- Joins a robot's forearm to its tilting wrist fork and houses a right-angle gear pair, 54.8 across.
- Datum: where the gears' axes cross; x forward, y left, mm.
- Forearm: face at x -145, 99 across; M6 threads on an 87 circle, six above and six below, 14.8° apart; a 4 mm pin at y 43.
- Input sleeve along x: 56 diameter, x -145 to -65, held by four M4 on a 64 circle, 18° either side of level.
- Right: reducer at y -64, pilot 76 × 6, twelve M6 on a 130 circle.
- Left: bearing 68 × 12, outer face at y 54; seal 60 × 7 behind it.
- Calibration pin, 6 mm, from the left at x -68.
- Front: port cover, 27 wide and 52 high, on x 45; two M4 at z ±20. Top: M10x1 taper grease plug.
- The fork swings round y: its bridge 82 out, but its gear housing only 58 out, from y -32 to the left arm at y 56.
- Peaks: 850 N m about y, 900 about x. Every kilogram costs payload.
- Greased inside. 1,500 a year.

Rooms open to the rear, right and left and meet in the middle, so the head is sand cast round cores, in A356 for weight, and milled from six sides. Both gear rooms are bored to 56, because a raw wall can't be trusted 0.6 mm from the teeth.

The 850 N m bends the forearm joint up and down, and the screws sit above and below, where they resist it best: 850,000 × 43 / 18,800 = 1.9 kN on the worst one, against 13 kN of preload. Friction passes 12 × 13,000 × 0.15 × 0.0435 = 1,020 N m, more than the 900. The joint flange is 16 thick. Channels and grooves along the drum let a straight driver reach the screw heads.

At its root the neck is 70 round over the 56 bore. That tube alone would see 850,000 / 19,900 = 43 MPa, and a cheek on each side adds to it. Its roots are milled to R3; their fatigue strength is to be tested. A port in front has its own cover seat.

The model, in FreeCAD:

```python
"""Wrist head."""

import math
import FreeCAD as App
import Part
from FreeCAD import Vector

FOREARM_REACH = 1025
FRONT, REAR, LEFT, RIGHT, UP = (Vector(*v) for v in [(1, 0, 0), (-1, 0, 0), (0, 1, 0), (0, -1, 0), (0, 0, 1)])
ORIGIN = Vector(0, 0, 0)
STOCK = 3  # on the cast faces that are machined
DRAFT = 2
LEAD_IN = 0.8
PRESS = 0.012  # a seat grips its bearing by so much: the middle of M6
PAD_CORNER = 10
PITCH = {4: 0.7, 6: 1}
M6_CLEARANCE = 6.6
PLUG_THREAD = 10
PLUG_LENGTH = 8
M6_WASHER = 1.6  # ISO 7092, hardened
FOREARM_END = 880
FOREARM_R = 49.5
HEAD_DRUM_R, HEAD_NECK_R, HEAD_RIGHT, HEAD_LEFT, HEAD_FLANGE_R, HEAD_PORT_FACE = 54, 36, -64, 54, 78, 45
HEAD_DRUM_EDGE = 12  # the drum's left edge is cast round, and so clears the fillet in the fork
HEAD_ROOM_D, HEAD_PORT_D = 76, 20
HEAD_CHANNEL, DRIVER_GROOVE = (31, 33), (7, 31.5)  # half width and floor; width and floor: a straight driver reaches the wrist's screws along these
NECK_CHEEK, NECK_CHEEK_R, NECK_ROOT_R, NECK_SLOPE = 27, 44, 35, 36
B_ZERO_AT = -68
B_ZERO_PIN = 6
INPUT_SLEEVE_D = 56
MITRE_ROOM_END = 16  # from the apex: so far the rooms of both B mitre gears are bored, in line with their seats
BEARING_D, BEARING_WIDTH = 68, 12  # 6909
SEAL_D, SEAL_WIDTH = 60, 7
B_REDUCER_PILOT = 6


def outline(corners, origin, u, v):
    """A face from corners (along u, along v) or (along u, along v, radius)."""
    points, runs = [origin + u * c[0] + v * c[1] for c in corners], []
    for i, (corner, p) in enumerate(zip(corners, points)):
        if len(corner) == 2:
            runs.append([p])
            continue
        back, on = (points[i - 1] - p).normalize(), (points[(i + 1) % len(points)] - p).normalize()
        half = back.getAngle(on) / 2
        reach, rise = corner[2] / math.tan(half), corner[2] / math.sin(half) - corner[2]
        runs.append([p + back * reach, p + (back + on).normalize() * rise, p + on * reach])
    edges = []
    for a, b in zip(runs, runs[1:] + runs[:1]):
        if len(a) == 3:
            edges.append(Part.Arc(*a).toShape())
        if (a[-1] - b[0]).Length > 1e-6:
            edges.append(Part.LineSegment(a[-1], b[0]).toShape())
    return Part.Face(Part.Wire(edges))


def circle_of(axis, at, r, angles):
    """Points on a circle across the x or the y axis."""
    spots = [(r * math.cos(math.radians(a)), r * math.sin(math.radians(a))) for a in angles]
    return [Vector(at, u, v) if axis == "x" else Vector(u, at, v) for u, v in spots]


def evenly(count, start=0):
    return [start + 360 / count * i for i in range(count)]


def groups(middles, offsets):
    return [m + o for m in middles for o in offsets]


def spun(way, profile, centre=ORIGIN):
    """A solid of revolution from corners (radius, along the axis)."""
    if abs(way.x) > 0.5:
        radial = Vector(0, -1, -0.1)
    elif abs(way.y) > 0.5:
        radial = Vector(-0.1, 0, -1)
    else:
        radial = Vector(-1, 0.1, 0)
    solid = outline(profile, centre, radial.normalize(), way).revolve(centre, way, 360)
    if solid.Volume < 0:
        solid.reverse()
    return solid


def slab(start, end, corners):
    """An outline (y, z) drawn out along x."""
    return outline(corners, FRONT * start, LEFT, UP).extrude(FRONT * (end - start))


def boss(at, way, d, length, edge=2):
    """A cast boss whose top lies at a point and looks along way; it widens by the draft."""
    foot = d / 2 + length * math.tan(math.radians(DRAFT))
    return spun(way, [(0, -length), (foot, -length), (d / 2, 0, edge), (0, 0)], at)


def oblong(u, v, width, height, r=2):
    return [(u + a * width / 2, v + b * height / 2, r) for a, b in [(-1, -1), (1, -1), (1, 1), (-1, 1)]]


def hole(way, at, d, depth, above=0):
    return Part.makeCylinder(d / 2, depth + above, at - way * depth, way)


def facing(way, at, d):
    return hole(way, at, d, 0, STOCK + 1)


def seat(way, at, d, depth):
    """A bore H7 with a lead-in."""
    r = d / 2
    return spun(way, [(0, -depth), (r, -depth), (r, -LEAD_IN), (r + LEAD_IN, 0), (0, 0)], at)


def trough(at, along, floor, width, above, corner=3):
    """What a ball mill leaves that follows a floor, given by its corners (along, height)."""
    side, r = along.cross(UP), floor[-1][0]
    tool = outline([*floor, (r, above), (-r, above)], at - side * (width / 2), along, UP).extrude(side * width)
    edges = []
    for e in tool.Edges:
        c = e.CenterOfMass - at
        if abs(c.dot(side)) > 1 and abs(c.dot(along)) < r - 0.1 and c.z < above - 0.1:
            edges.append(e)
    return tool.makeFillet(corner, edges)


def stepped(way, at, d, depth, core, drill):
    return spun(way, [(0, -drill), (core / 2, -drill), (core / 2, -depth), (d / 2, -depth), (d / 2, 0), (0, 0)], at)


def reamed(way, at, d, depth, beyond=1):
    """A hole H7. The drill goes so far beyond the reamer."""
    return stepped(way, at, d, depth, d - 0.3, depth + beyond)


def tapped(way, points, size, reach):
    """The threads for screws that reach so far into the part."""
    pitch = PITCH[size]
    depth = math.ceil(reach + 1.5 * pitch)
    return [stepped(way, p, size, depth, size - pitch, math.ceil(depth + 2 * pitch)) for p in points]


HEAD_JOINT, HEAD_FLANGE, HEAD_CIRCLE_R, HEAD_PITCH = FOREARM_END - FOREARM_REACH, 16, 43.5, 14.8
HEAD_SEAT = HEAD_JOINT + HEAD_FLANGE
HEAD_BOLTS = circle_of("x", HEAD_JOINT, HEAD_CIRCLE_R, groups((90, 270), [HEAD_PITCH * (k - 2.5) for k in range(6)]))
INPUT_BOLTS = circle_of("x", HEAD_JOINT, 32, groups((0, 180), (-18, 18)))
B_CASE_BOLTS = circle_of("y", HEAD_RIGHT, 65, evenly(12, 15))
PORT_BOLTS = [Vector(HEAD_PORT_FACE, 0, -20), Vector(HEAD_PORT_FACE, 0, 20)]
HEAD_DOWEL = Vector(HEAD_JOINT, 43, 0)
HEAD_PLUG = Vector(0, 0, HEAD_CHANNEL[1] + 0.5)
B_ZERO_ON_HEAD = Vector(B_ZERO_AT, HEAD_LEFT, 0)


def head_skin():
    flange, (half, floor) = HEAD_SEAT + 2, HEAD_CHANNEL
    skin = spun(LEFT, [(0, HEAD_RIGHT - STOCK), (HEAD_FLANGE_R, HEAD_RIGHT - STOCK), (HEAD_FLANGE_R, HEAD_RIGHT + 14, 4),
                       (HEAD_DRUM_R, -36, 12), (HEAD_DRUM_R, HEAD_LEFT + STOCK, HEAD_DRUM_EDGE), (0, HEAD_LEFT + STOCK)])
    for s in (-1, 1):
        skin = skin.cut(slab(-70, 70, oblong(0, s * (floor + 20), 2 * half, 40, 4)))
    neck = spun(FRONT, [(0, HEAD_JOINT - STOCK), (FOREARM_R, HEAD_JOINT - STOCK), (FOREARM_R, flange, 1),
                        (HEAD_NECK_R, flange, 3), (HEAD_NECK_R, 30, 4), (0, 30)])
    skin = skin.fuse(neck).removeSplitter()
    cheeks = spun(FRONT, [(0, flange - 4), (FOREARM_R - 0.5, flange - 4), (FOREARM_R - 0.5, flange + 10, 60),
                          (NECK_CHEEK_R, -70, 60), (NECK_CHEEK_R, -30), (0, -30)])
    half = -HEAD_JOINT
    cheeks = cheeks.common(Part.makeBox(2 * half, 2 * half, 2 * NECK_CHEEK, Vector(-half, -half, -NECK_CHEEK)))
    skin = skin.fuse(cheeks).removeSplitter()
    return skin.fuse(boss(B_ZERO_ON_HEAD, LEFT, 18, 20)).removeSplitter()


def head_room():
    """The room of the mitre gears, and the way in for their sleeve."""
    r, throat = HEAD_ROOM_D / 2 - STOCK, INPUT_SLEEVE_D / 2 - STOCK
    room = spun(LEFT, [(0, HEAD_RIGHT - 30), (r, HEAD_RIGHT - 30), (r, HEAD_RIGHT + 9), (throat + 0.5, HEAD_RIGHT + 18),
                       (throat + 0.5, 29), (27, 32), (27, HEAD_LEFT + 30), (0, HEAD_LEFT + 30)])
    way_in = spun(FRONT, [(0, HEAD_JOINT - 40), (throat, HEAD_JOINT - 40), (throat, -12), (22, -8), (22, 0), (0, 0)])
    return room.fuse(way_in).removeSplitter()


NECK_FLAT, NECK_CREST = NECK_CHEEK - 1, NECK_ROOT_R / math.cos(math.radians(NECK_SLOPE))
NECK_KNEE = (NECK_CREST - NECK_FLAT) / math.tan(math.radians(NECK_SLOPE))
NECK_ROOT = [(-FOREARM_R, 0), (-NECK_KNEE, 0, 5), (0, NECK_CREST - NECK_FLAT, NECK_ROOT_R), (NECK_KNEE, 0, 5), (FOREARM_R, 0)]
DRIVER_Y = abs(HEAD_BOLTS[0].y)
TROUGHS = [trough(Vector(HEAD_SEAT + 3.5, 0, NECK_FLAT), LEFT, NECK_ROOT, 7, FOREARM_R + 1 - NECK_FLAT)]
TROUGHS += [trough(Vector(0, s * DRIVER_Y, DRIVER_GROOVE[1]), FRONT, [(-50, 0), (50, 0)], DRIVER_GROOVE[0], 6) for s in (-1, 1)]
BORE_START = HEAD_RIGHT + B_REDUCER_PILOT + 1
HEAD_CUTS = [
    facing(REAR, Vector(HEAD_JOINT, 0, 0), 2 * FOREARM_R + 6),
    seat(REAR, Vector(HEAD_JOINT, 0, 0), INPUT_SLEEVE_D, -HEAD_JOINT - MITRE_ROOM_END),
    *TROUGHS,
    *[t.rotated(ORIGIN, FRONT, 180) for t in TROUGHS],
    *[hole(REAR, p, M6_CLEARANCE, HEAD_FLANGE + M6_WASHER + 1) for p in HEAD_BOLTS],
    reamed(REAR, HEAD_DOWEL, 4, 6.5),
    *tapped(REAR, INPUT_BOLTS, 4, 10),
    facing(RIGHT, Vector(0, HEAD_RIGHT, 0), 2 * HEAD_FLANGE_R + 6),
    seat(RIGHT, Vector(0, HEAD_RIGHT, 0), HEAD_ROOM_D, B_REDUCER_PILOT + 1),
    spun(LEFT, [(0, BORE_START), (INPUT_SLEEVE_D / 2, BORE_START), (INPUT_SLEEVE_D / 2, -MITRE_ROOM_END), (0, -MITRE_ROOM_END)]),
    *tapped(RIGHT, B_CASE_BOLTS, 6, 10),
    facing(LEFT, Vector(0, HEAD_LEFT, 0), 2 * HEAD_DRUM_R + 6),
    seat(LEFT, Vector(0, HEAD_LEFT, 0), BEARING_D - PRESS, BEARING_WIDTH),
    seat(LEFT, Vector(0, HEAD_LEFT - BEARING_WIDTH, 0), SEAL_D, SEAL_WIDTH + 0.5),
    reamed(LEFT, B_ZERO_ON_HEAD, B_ZERO_PIN, 10),
    slab(HEAD_PORT_FACE, HEAD_DRUM_R + 1, oblong(0, 0, 30, 80, PAD_CORNER)),
    hole(FRONT, Vector(HEAD_PORT_FACE, 0, 0), HEAD_PORT_D, 25),
    *tapped(FRONT, PORT_BOLTS, 4, 6),
    hole(UP, HEAD_PLUG, 18, 0, 4),
    hole(UP, HEAD_PLUG, PLUG_THREAD, PLUG_LENGTH + 2)]

head = head_skin().cut(head_room())
for tool in HEAD_CUTS:
    head = head.cut(tool)

result = head.removeSplitter()
Part.show(result)
```
